This part closes the gap in a truck's side wall through which the battery rolls out, and it must come off for each exchange. Measure y from the gap's rear end and z from the ledges that carry the part.

- Gap: 525 mm long, 20 mm deep between the inner wall face and the outer cover. Ledges 40 mm long at both ends.
- M10 threads point up in the ledges, at y 20 and 505, mid-depth. Tools reach them from above only.
- Two rubber buffers with M8 studs at y 132 and 392, z 30, touch the battery.
- A cover is held by an M6 screw at y 231, z 30.
- The 560 kg battery pushes outward with up to 0.5 g, 2.7 kN over both buffers.
- Height available: 200 mm.
- Indoors; 120 a year.

The wall's depth fixes the thickness at 20 mm, so height is what I can choose. The buffers each push 1.4 kN about 112 mm from the nearest bolt, a moment of 154 N m. With 60 mm of height, less the 8 mm buffer thread, the section modulus is 3,470 mm³ and the stress 44 MPa. S235 is enough.

The bar is laser-cut from 20 mm plate, 521 mm long, which leaves 2 mm at each end for the welded wall's errors.

Because tools reach it only from above, two 11 mm holes run down through the full 60 mm. They leave 4.5 mm of steel on each side, so they are drilled on the bar's mid-plane. The M8 threads for the buffers and the M6 for the cover go right through the 20 mm, so the bar can be used on either side of the truck.

The model, in build123d:

```python
"""Battery bar. Drawn in the truck's coordinates: the gap's rear end lies at y = 530, the ledges at z = 400, and the bar's mid-plane at x = 0."""

from functools import cache
from math import acos, sin, tan
from build123d import *

CLEAR = {3: 3.4, 4: 4.5, 5: 5.5, 6: 6.6, 8: 9, 10: 11, 12: 13.5, 16: 17.5, 22: 22.5}  # 22.5: IEC 60947-5-1
BAR_SCREW = (761, 430)
CHEEK_T = 20
GATE_Y = (570, 1015)
GATE_STEP = 40
BAR_Z = 400
BAR_H = 60
BAR_BOLT_Y = [GATE_Y[0] - GATE_STEP / 2, GATE_Y[1] + GATE_STEP / 2]
BATTERY_Y = 792
BUFFER_Y = [BATTERY_Y - 130, BATTERY_Y + 130]
Z = Vector(0, 0, 1)
CUT = Mode.SUBTRACT


def outline(*corners):
    """A flat face through the corners; a third number is the radius of that corner."""
    spots, runs = [Vector(c[0], c[1]) for c in corners], []
    for k, (corner, p) in enumerate(zip(corners, spots)):
        if len(corner) == 2:
            runs.append([p])
            continue
        a, b = (spots[k - 1] - p).normalized(), (spots[(k + 1) % len(spots)] - p).normalized()
        r, half = corner[2], acos(a.dot(b)) / 2
        runs.append([p + a * (r / tan(half)), p + (a + b).normalized() * (r / sin(half) - r), p + b * (r / tan(half))])
    edges = []
    for run, following in zip(runs, runs[1:] + runs[:1]):
        if len(run) == 3:
            edges.append(Edge.make_three_point_arc(*run))
        edges.append(Edge.make_line(run[-1], following[0]))
    face = Face(Wire(edges))
    return face if face.normal_at().Z > 0 else -face


def oblong(us, vs, r=0):
    """A rectangle between two pairs of coordinates."""
    return outline(*[(us[i], vs[j], r)[: 3 if r else 2] for i, j in ((0, 0), (1, 0), (1, 1), (0, 1))])


def holes(d, places):
    """Round holes in the open sketch."""
    with Locations(*places):
        Circle(d / 2, mode=CUT)


def boss(d, length, places, way=Z, mode=Mode.ADD):
    """Cylinders in the open part, from each place along way."""
    with Locations(*[Plane(p, z_dir=way) for p in places]):
        Cylinder(d / 2, length, align=(Align.CENTER, Align.CENTER, Align.MIN), mode=mode)


def bore(d, depth, places, way=Z):
    boss(d, depth, places, way, CUT)


@cache
def make_battery_bar():
    with BuildPart() as p:
        with BuildSketch(Plane.YZ):
            add(oblong((GATE_Y[0] - GATE_STEP + 2, GATE_Y[1] + GATE_STEP - 2), (BAR_Z, BAR_Z + BAR_H)))
            holes(6, [BAR_SCREW])
            holes(8, [(y, BAR_Z + BAR_H / 2) for y in BUFFER_Y])
        extrude(amount=CHEEK_T / 2, both=True)
        bore(CLEAR[10], BAR_H, [(0, y, BAR_Z) for y in BAR_BOLT_Y])
    return p.part


result = make_battery_bar()
```
